- Two of these face each other on a lifting deck and locate a pallet sideways while a robot empties it.
- Lengths count from the deck's middle; the deck is 243 long. Heights count from the line of the clamping screws.
- The gap between the guiding faces is 22.5, set by neighbours that two M6 screws clamp, 123 apart and central.
- The pallet's rollers are 22 across. They stop at −108 and +82 and reach from 12 to 26 high; the plate above them is at 32.
- Rollers arrive from the negative end, out of guides 23 apart that end 13 before the deck.
- Side push at a roller: 10 N, with under 0.1 of spring.
- Yearly need: 80.

Both rollers must stand between parallel faces when the pallet stops, and the rear one stops only 13 mm from the deck's edge. A long flared entry would leave it in the flare. I use a straight flat bar as long as the deck, with just a 4 x 4 mm mitre at the entry. The rear roller then stands 9 mm inside the parallel part, and the mitre still covers the step from a 23 mm gap to 22.5.

The bar is 50 mm high, centred on its screws. Its top at 25 covers 13 of the roller's 14 mm and stays 7 below the plate.

At 4 mm thick, a 10 N push on the rear roller, 47 mm outside the nearest screw, springs it by about 0.07 mm. Sawn 6063 flat bar is straight enough as it comes, so it needs only the mitre cut, two 6.6 mm holes, deburring and anodising. The mitre runs through the full thickness and leaves a sharp 45° edge at the back of the bar; that edge must be broken by about 0.3 mm, or it cuts hands.

The model, in FreeCAD:

```python
"""Deck guide. Both guide rollers of the pallet at the pick place stand in its parallel part.
It is drawn lying flat: heights run along Y, and the guiding face is z = 0."""

import math
import FreeCAD as App
import Part
from FreeCAD import Vector

CLEAR = {4: 4.5, 5: 5.5, 6: 6.6, 8: 9, 10: 11, 12: 13, 16: 17}
GUIDE_T = 4
GUIDE_H = 50
GUIDE_SPAN = 250
BOLT_END = 60
DECK_L = 243


def spread(length, most=GUIDE_SPAN):
    """Screw places along a bar, from its middle."""
    gaps = math.ceil((length - 2 * BOLT_END) / most)
    pitch = (length - 2 * BOLT_END) // gaps
    return [(k - gaps / 2) * pitch for k in range(gaps + 1)]


length = DECK_L

profile = Part.makePolygon([
    Vector(GUIDE_T - length / 2, -GUIDE_H / 2, 0),
    Vector(length / 2, -GUIDE_H / 2, 0),
    Vector(length / 2, -GUIDE_H / 2, GUIDE_T),
    Vector(-length / 2, -GUIDE_H / 2, GUIDE_T),
    Vector(GUIDE_T - length / 2, -GUIDE_H / 2, 0),
])
bar = Part.Face(profile).extrude(Vector(0, GUIDE_H, 0))
for x in spread(length):
    bar = bar.cut(Part.makeCylinder(CLEAR[6] / 2, GUIDE_T + 2, Vector(x, 0, -1)))

result = bar
Part.show(result)
```
